- End wall of a control box on a mower that is hosed down. It closes the box, lets the engine bay's leads out and holds the radio receiver.
- Datum: lower rear corner of the box's section; y forward, z up.
- Box body: a folded sheet with outer corners of 3 mm radius; floor at z 0, rear at y 0, front at y 256. The wall covers its end.
- Cover: underside at z 216.5. It slopes down at 45 degrees to the rear face, which it meets at z 156.
- Cover's seal: sponge tape on a rail 12 wide, which is welded to the wall's inside 1.5 below the cover.
- Leads: three corrugated conduits of 15.8 mm in one membrane grommet for a 50 mm hole, lip 55. Outside they turn forward and down on a 52 mm bend.
- Receiver, inside: 52 high, 30 wide, M4 threads 39 apart.
- A motor driver fills the floor beside the wall up to z 63.
- Vibration from a petrol engine. 300 a year.

This wall carries little, so it is a flat blank of 1.5 mm DC01, laser-cut in one pass and welded to the body's end. A flat plate also gives the grommet an even seat.

The outline follows the box: 256 long, 216.5 high, with the rear top corner cut at 45 degrees to meet the cover. The lower corners have a 4 mm radius, close to the body's bends, so the weld has no sharp point to bridge.

The 50 mm conduit hole sits high and forward, at y 208, z 164. From there the conduits have height for their bend, and the shortest way to the engine bay.

The receiver goes below it, on two 4.5 mm holes at y 187, z 80 and 119. It then spans z 73.5 to 125.5: 10 above the motor driver and 11 under the grommet's lip. Its screws enter from outside, so the box needs no bracket.

CAD program (build123d, mm):

```python
"""Box side left. x points forward and y up, from the mower's origin: the brief's datum lies at (-481, 441). The outer face lies on z = 0."""

import math
from build123d import *

CLEAR = {3: 3.4, 4: 4.5, 5: 5.5, 6: 6.6, 8: 9, 10: 11, 12: 13.5}  # clearance holes
LEDGE_Z = 441
BOX_REAR = -481
BOX_FRONT = -225
BOX_TOP = 659
BOX_CHAMFER = 60
BOX_T = 1.5
BOX_KNEE = BOX_TOP - BOX_CHAMFER
CONDUIT_HOLE, RECEIVER_Y, RECEIVER_ZS = (-273, 605), -294, (521, 560)
GROMMET_HOLE = 50


def outline(corners, plane=Plane.XY):
    """A face from corners (x, y) or (x, y, radius)."""
    face = Face(Wire.make_polygon([c[:2] for c in corners]))
    face = face if face.normal_at().Z > 0 else -face
    for c in corners:
        if len(c) > 2:
            face = face.fillet_2d(c[2], [face.vertices().sort_by_distance((*c[:2], 0))[0]])
    return plane * face


def holes(plane, d, points, depth=12):
    """Round holes square to the plane, depth to each side of it."""
    with Locations(*[plane.location * Location(p) for p in points]):
        Cylinder(d / 2, 2 * depth, mode=Mode.SUBTRACT)


BOX_INNER_KNEE = BOX_KNEE - BOX_T * math.sqrt(2)  # where the cover's underside meets the rear face


def make_box_side_right():
    top = BOX_TOP - BOX_T
    with BuildPart() as p:
        extrude(outline([(BOX_REAR, LEDGE_Z, 4), (BOX_FRONT, LEDGE_Z, 4), (BOX_FRONT, top), (BOX_REAR + top - BOX_INNER_KNEE, top, 2), (BOX_REAR, BOX_INNER_KNEE)]), amount=BOX_T)
    return p.part


with BuildPart() as p:
    add(make_box_side_right())
    holes(Plane.XY, GROMMET_HOLE, [CONDUIT_HOLE])
    holes(Plane.XY, CLEAR[4], [(RECEIVER_Y, z) for z in RECEIVER_ZS])

result = p.part
```
